This wall plate closes the front bay of a carton lift's welded base, one on each side, and carries the drive's bearing and the front chain wheels. Measure y from the tower's front face and z from the floor, in mm.

- Frame behind it: uprights at y 6 to 46 and 460 to 500; beams below z 90 and above z 930.
- Shaft bearing at (130, 570): four M14 bolts on a 102 square. A 56 mm washer must pass through from outside.
- Idler stub at (215, 740) and take-up pivot at (175, 435): each a flange with four M10 bolts on a 100 square.
- M12 bolt for the gearbox's reaction arm at (480, 230).
- Loads in a jam: 4.7 kN on the idler, 7 kN on the pivot, both overhanging inward.
- 60 a year, for a shop that cuts and welds.

One plate holds the shaft, idler and pivot in their places to each other, whatever the welded frame does. Laser cutting puts all the holes in at one setting.

It is S235, 8 mm thick, 504 × 860 mm. That covers the bay and laps each beam by 10 mm, and it runs 10 mm past the rear upright, so it can be welded all round. The frame then shares the bending from the overhanging stubs. In its own plane the pivot's 7 kN presses four M10 bolts with 7,000 ÷ (4 × 10 × 8) = 22 MPa.

The shaft's opening is 60 mm, which lets the 56 mm washer through. Bolt holes are 11 mm for M10, 15.5 for M14 and 13.5 for the reaction arm's M12. The same plate, turned over, serves the other side.

The model, in CadQuery:

```python
"""Front plate, laid flat with its middle at the origin: x is the brief's y less 258, y is the brief's z less 510, and z runs through the thickness."""

import math
import cadquery as cq

SIDES = (-1, 1)
POST_WALL = 6
BEAM_H = 80
CLEAR = {10: 11, 12: 13.5, 14: 15.5}
LIFT_PITCH, LIFT_TEETH = 25.4, 21  # ISO 606 16A-1

FOOT_T = 10
Y_NEST = POST_WALL  # the inner face of the posts
PLATE_T, PLATE_LAP = 8, 10  # the base's plates are welded all round
Z_SILL, Z_BASE = FOOT_T + BEAM_H, 1010
BASE_STILES = (480, 1400)
SWING_PIVOT = (175, 435)
R = LIFT_PITCH / 2 / math.sin(math.pi / LIFT_TEETH)
Y_FRONT = 300
DRIVE = (130, 570)
FRONT_IDLER = (Y_FRONT - R, DRIVE[1] + 2 * R)
FLANGE_BOLTS = 100
UCF208_BOLTS = 102
WALL_HOLE = 60
Z_ANCHOR = 230

Z_PLATES = Z_SILL - PLATE_LAP, Z_BASE - BEAM_H + PLATE_LAP
Y_PLATES = Y_NEST, BASE_STILES[0] + 30
MIDDLE = sum(Y_PLATES) / 2, sum(Z_PLATES) / 2


def on_plate(point):
    """A point of the brief's (y, z), measured from the plate's own middle."""
    return point[0] - MIDDLE[0], point[1] - MIDDLE[1]


def grid(a, b, centre=(0, 0)):
    return [(centre[0] + i * a / 2, centre[1] + j * b / 2) for i in SIDES for j in SIDES]


stub_seats = [p for centre in (FRONT_IDLER, SWING_PIVOT) for p in grid(FLANGE_BOLTS, FLANGE_BOLTS, on_plate(centre))]
bearing_seat = grid(UCF208_BOLTS, UCF208_BOLTS, on_plate(DRIVE))

w, h = Y_PLATES[1] - Y_PLATES[0], Z_PLATES[1] - Z_PLATES[0]
result = (
    cq.Workplane("XY")
    .box(w, h, PLATE_T, centered=(True, True, False))
    .edges("|Z")
    .fillet(3)
    .faces(">Z")
    .workplane(origin=(0, 0, 0))
    .pushPoints(stub_seats)
    .hole(CLEAR[10])
    .pushPoints(bearing_seat)
    .hole(CLEAR[14])
    .pushPoints([on_plate(DRIVE)])
    .hole(WALL_HOLE)
    .pushPoints([on_plate((BASE_STILES[0], Z_ANCHOR))])
    .hole(CLEAR[12])
)
```
